Guests put drinks on a robot's top, where a round screen cap sits above live electronics. This ring surrounds the cap, holds it and keeps spills out; 1,000 a year. Heights are from the roof plate beneath, radii from the robot's axis. The cap has a radius of 149 mm, its rim 20.3 mm up and its inner face about 37 mm up, falling by 1 degree toward the rear. It has four bosses for 3.5 mm screws on a 188 mm square, ending at 20 mm, and a foam seal, 5 x 3 mm, under its face at 141 mm radius. Outside lies a frame with a hole of 179.3 mm radius and its top at 34 mm. Across the front, 142 mm to each side, the frame is open and a light strip of 185 mm radius ends 10.7 mm up. A rubber elbow with an 11 mm socket, its mouth 16.5 mm up, waits at 153.5 mm radius, 100 degrees from the front toward the robot's left. The roof plate has three M4 threads at 162 mm radius: 80 degrees to each side of the front, and at the rear. The cap stands on its own feet, which aren't screwed down; the front pair is 59 mm ahead of the axis. Someone may lean on the cap with 200 N, 110 mm ahead of the axis, and this ring must then keep it from tipping.

Water has to be caught, stopped and led away, and inside the crest the section does all three. A 3 mm ABS wall forms a dish with its floor at 20 mm and its crest at 35.5 mm. Inside the cap, an upstand presses the foam from 3 to 2.1 mm and follows the cap's tilt. A spigot with an 8 mm bore drains the dish into the elbow.

Outside the crest a bevel runs down. Round most of the ring it stops at 29 mm, about 0.6 mm inside the frame's hole. Across the front it goes on as a skirt to 11 mm and meets the light strip.

Left open, the gap to the frame would let a spill that lands outside the crest, or runs over it, drip through onto the roof plate, among the electronics. So a self-adhesive closed-cell foam strip, 3 x 3 mm, is stuck round the bevel from 31 to 34 mm up, where the gap is 1.5 to 2.7 mm, and turns down both ends of the skirt, which stand about 2 mm off the frame. Water then runs off over the frame, and the strip lifts off with the ring.

The cap is screwed on from below, so ring, cap and screen lift off as one lid. Three M4 screws in wells that stand on the roof plate hold it, with sealing washers because the wells open into the dish.

A lean of 200 N acts 51 mm ahead of the cap's front feet. The two rear cap screws, 153 mm behind those feet, then hold the cap down with up to 200 x 51 / 153 = 67 N. Each pulls with 33 N on the 3 mm floor, 21 mm inside the dish's wall; spread over 42 mm of floor that is 11 MPa, and ABS yields at about 40.

It moulds without a side core; a small flat at the rear takes the gate.

The part in OpenSCAD (millimetres):

```openscad
// Top ring. Dished inside round the screen cap; its bevel runs down to the light arc across the opening. Three screws in the dish free ring, cap and screen as one lid. Heights (z) count from the floor, with the roof plate's top at 783; the front faces -y, and the robot's left is +x.

$fn = 96;
turn_fn = 360;  // for the large radii about z
arc_steps = 12;
eps = 0.01;

clear_4 = 4.5;  // ISO 273 medium

wall = 3;
inside_r = 1.2;
roof_z = 779;
roof_t = 4;
roof_top = roof_z + roof_t;
crown_z = 817;
opening_half = 136;
ring_top = 818.5;
crest_in = 172;
crest_out = 176;
skirt_r = 186;
skirt_z = 794;
ring_floor_z = 803;
dish_r = 154;
ring_hole_r = 118;
ring_wells = [for (b = [-80, 80, 180]) polar(162, b)];
ring_well = [11, roof_top, ring_top];  // bore, low, top
ring_gate_y = 178;
upstand_r = 141;
seal_fitted = 2.1;
drain_r = 153.5;
drain_bearing = 100;
drain_bore = 8;
drain_d = 12;
cap_z = 823.5;
cap_tilt = 1;
cap_wall = 3.5;
cap_screws = four(94, 94);

function polar(radius, bearing) = [radius * sin(bearing), -radius * cos(bearing)];

function four(x, y) = [for (j = [-1, 1], i = [-1, 1]) [i * x, j * y]];

function xy(p) = [p[0], p[1]];

function unit(v) = v / norm(v);

// The arc of radius r that rounds corner b between a and c
function arc(a, b, c, r) =
    let (
        u = unit(a - b),
        v = unit(c - b),
        half = acos(u * v) / 2,
        centre = b + unit(u + v) * r / sin(half),
        from = b + u * r / tan(half) - centre,
        to = b + v * r / tan(half) - centre,
        sweep = 180 - 2 * half
    )
    [for (i = [0 : arc_steps])
        let (k = i / arc_steps)
        centre + (from * sin((1 - k) * sweep) + to * sin(k * sweep)) / sin(sweep)];

// A polygon's points; a third number at a corner is the radius that rounds it.
function rounded(points) =
    let (n = len(points))
    [for (i = [0 : n - 1])
        each len(points[i]) == 3
            ? arc(xy(points[(i + n - 1) % n]), xy(points[i]), xy(points[(i + 1) % n]), points[i][2])
            : [points[i]]];

// A profile of (radius, z) turned about z.
module turned(points) {
    rotate_extrude($fn = turn_fn)
        polygon(rounded(points));
}

// A rib with rounded roots that stands height above a wall's face at z; its foot lies in the wall.
function rib_section(middle, z, height, root, tip, radius) =
    let (foot = root / 2 + radius + 0.3)
    [
        [middle + foot, z - 1],
        [middle + foot, z],
        [middle + root / 2, z, radius],
        [middle + tip / 2, z + height],
        [middle - tip / 2, z + height],
        [middle - root / 2, z, radius],
        [middle - foot, z],
        [middle - foot, z - 1]
    ];

// A screw well that narrows downward: its boss and its hollow.
function lean(low, top) = (top - low) * tan(0.8);

module well_boss(bore, low, top) {
    translate([0, 0, low])
        cylinder(h = top - low, r1 = bore / 2 + 2 - lean(low, top), r2 = bore / 2 + 2);
}

module well_hollow(bore, low, top, floor = wall) {
    translate([0, 0, low + floor])
        cylinder(h = top + 1 - low - floor, r1 = bore / 2 - lean(low, top), r2 = bore / 2 + 0.02);
}

// The part of the front across which the top ring keeps its skirt.
module skirt_span() {
    half = opening_half + 4;
    rotate([90, 0, 0])
        linear_extrude(skirt_r + 30)
            polygon([
                [-half + 0.5, skirt_z - 2],
                [half - 0.5, skirt_z - 2],
                [half + 0.5, ring_top],
                [-half - 0.5, ring_top]
            ]);
}

// The solid under the middle of the top ring's wall.
module ring_dome() {
    middle = wall / 2;
    turned([
        [0, roof_top - 1],
        [skirt_r - middle, roof_top - 1],
        [skirt_r - middle, skirt_z],
        [crest_out - 1, ring_top - middle],
        [crest_in + 0.5, ring_top - middle],
        [dish_r + 0.6, ring_floor_z - middle],
        [0, ring_floor_z - middle]
    ]);
}

module drain_place() {
    rotate([0, 0, drain_bearing])
        translate([0, -drain_r, 0])
            children();
}

module ring_wall() {
    difference() {
        turned([
            [ring_hole_r, ring_floor_z - wall],
            [dish_r + 1.2, ring_floor_z - wall],
            [crest_in + 1, ring_top - wall, 1],
            [crest_out - 1.8, ring_top - wall, 1],
            [skirt_r - wall, skirt_z],
            [skirt_r, skirt_z],
            [crest_out, ring_top, 1.5],
            [crest_in, ring_top, 1.5],
            [dish_r, ring_floor_z, wall / 2],
            [ring_hole_r, ring_floor_z]
        ]);

        // Beside the frame the bevel stops short; a 3 x 3 foam strip, stuck on it from z = 814 to 817 and down the skirt's ends, closes the gap
        difference() {
            turned([
                [crest_in, skirt_z - 1],
                [skirt_r + 1, skirt_z - 1],
                [skirt_r + 1, crown_z - 5],
                [crest_in, crown_z - 5]
            ]);
            skirt_span();
        }

        // A flat for the gate on the rear edge
        translate([-skirt_r, ring_gate_y, skirt_z - 1])
            cube([2 * skirt_r, skirt_r, ring_top - skirt_z + 2]);
    }
}

// An upstand inside the cap presses its seal by 30 %
module upstand() {
    size = 2 * (upstand_r + 10);
    depth = 50;
    intersection() {
        turned(rib_section(upstand_r, ring_floor_z, cap_z - ring_floor_z, 2.4, 1.8, inside_r));
        translate([0, 0, cap_z])
            rotate([-cap_tilt, 0, 0])
                translate([-size / 2, -size / 2, -cap_wall - seal_fitted - depth])
                    cube([size, size, depth]);
    }
}

difference() {
    union() {
        ring_wall();
        upstand();

        // Bosses of the screw wells, and a spigot under the lowest part of the dish that drains it at about 15 ml a second
        intersection() {
            union() {
                for (p = ring_wells)
                    translate(p)
                        well_boss(ring_well[0], ring_well[1], ring_well[2]);
                drain_place()
                    well_boss(drain_bore, roof_top + drain_d, ring_top);
            }
            ring_dome();
        }
    }

    // Screw wells, and holes for the cap's screws
    for (p = ring_wells)
        translate(p) {
            well_hollow(ring_well[0], ring_well[1], ring_well[2]);
            translate([0, 0, roof_top - eps])
                cylinder(h = wall + 2 * eps, d = clear_4);
        }
    for (p = cap_screws)
        translate([p[0], p[1], ring_floor_z - wall - eps])
            cylinder(h = wall + 2 * eps, r = 2);

    // The drain's bore
    drain_place()
        well_hollow(drain_bore, roof_top + drain_d, ring_top, floor = -1);
}
```
